Each end of three R03 cells in a toy's remote needs a sprung contact, so six per remote and 600,000 a year. The contact stands against the end wall of the cell tray; measure down from the tray's roof. The cell's axis is 5.4 mm down, and its end face is 3.45 mm from the wall for a cell 44.3 mm long. Ribs beside the contact leave 6.2 mm of width and stop a cell after it has moved 0.5 mm at most toward the wall. At a plus end they stand 4.4 mm out from the wall, so that the pole's nub meets the leaf but the flat end of a cell put in the wrong way round does not. Above the roof, behind a slot 2 mm wide and 1 mm deep, a circuit board with a 1.8 mm hole has its far face 4.6 mm up, where the contact is soldered. The current is well under 1 A.

One strip does three jobs here: spring, conductor and solder pin. I take 0.2 mm stainless 301, full hard, which is stamped and folded on a multi-slide and then nickel plated so that it solders. The contact lies along the rolling direction, because full-hard strip folded parallel to it cracks sooner.

A 6 mm wide plate lies on the wall. Its shoulders stop against the tray's roof, and a 1.6 mm tail runs 5.8 mm up through slot and board, 1.2 mm beyond the far face for soldering. At the other end the strip folds back by 158° on a 0.8 mm radius into a 6.1 mm leaf, whose tip stands about 1.1 mm from the cell's axis when free, and about 1.6 mm from it once a 44.3 mm cell presses it.

The fold bends with the leaf, and so does the plate, which nothing holds to the wall. The square of the lever from the tip, summed along leaf, fold and plate, is about 65 + 88 + 50 = 203 mm³, and the longest lever is 6.2 mm, at the far side of the fold. The leaf stands 4.2 mm high for the sake of short cells. At 3.5 mm, from a fold of 165.5°, it would lose contact with a cell shorter than about 44.2 mm, which the R03 size allows. The shortest, 43.3 mm, leaves 3.95 mm at each end, and such a leaf would miss it by 0.45 mm. At 4.2 mm the leaf presses the shortest cell with about 0.25 mm x 3.7 N/mm = 0.9 N, and at a plus end it stays 0.2 mm clear of the flat end of a cell put in the wrong way round. Pushed 1.25 mm to the ribs, the strip sees about 190,000 x 0.2 x 1.25 x 6.2 / (2 x 203) = 730 MPa, which calls for full-hard strip, with a yield strength of about 965 MPa. A cell put in the wrong way round pushes harder on the leaf at the minus end. Its flat end rests on the ribs at the plus end, which leaves its nub 2 x 3.45 - 4.4 = 2.5 mm from the other wall, so the nub pushes that leaf 1.7 mm. The same sum then gives about 990 MPa, just over the yield strength, and more while the cell is forced in. The leaf may stay lower afterwards, so put cells in the wrong way round in the first remotes, then measure: the leaves at a cell's two ends must still stand more than 2 x 3.95 = 7.9 mm high together, or they lose the shortest cell.

The part in build123d (millimetres):

```python
"""Cell contact. It lies flat on z = 0 with its shoulders on y = 0, its tail toward -y and its leaf folded back above."""

import math
from build123d import *

CONTACT_T, CONTACT_W, CONTACT_PLATE, CONTACT_LEAF, CONTACT_R, CONTACT_FOLD, TAIL_W, TAIL_LONG = 0.2, 6, 9.6, 6.1, 0.8, 158, 1.6, 5.8  # the fold lifts the leaf to 4.2, to reach the shortest R03 cell


def tan(degrees):
    return math.tan(math.radians(degrees))


def polar(radius, degrees):
    return radius * math.cos(math.radians(degrees)), radius * math.sin(math.radians(degrees))


def block(x0, x1, y0, y1, tip, root, draft=0.0):
    """A rib, wall or pocket along z, of the given size at the tip and wider toward the root."""
    grow = abs(tip - root) * tan(draft)
    with BuildPart() as part:
        for z, more in ((tip, 0), (root, grow)):
            with BuildSketch(Plane.XY.offset(z)):
                with Locations(((x0 + x1) / 2, (y0 + y1) / 2)):
                    Rectangle(abs(x1 - x0) + 2 * more, abs(y1 - y0) + 2 * more)
        loft(ruled=True)
    return part.part


centre, lean = Vector(CONTACT_PLATE, CONTACT_T + CONTACT_R), Vector(polar(CONTACT_LEAF, CONTACT_FOLD))
outside, inside = ([centre + Vector(polar(r, a - 90)) for a in (0, CONTACT_FOLD / 2, CONTACT_FOLD)] for r in (CONTACT_R + CONTACT_T, CONTACT_R))
with BuildPart() as part:
    with BuildSketch(Plane.YZ):
        with BuildLine():
            ThreePointArc(*outside)
            Polyline(outside[2], outside[2] + lean, inside[2] + lean, inside[2])
            ThreePointArc(*inside)
            Polyline(inside[0], (0, CONTACT_T), (0, 0), outside[0])
        make_face()
    extrude(amount=CONTACT_W / 2, both=True)
    add(block(-TAIL_W / 2, TAIL_W / 2, -TAIL_LONG, 0, 0, CONTACT_T))

result = part.part
```
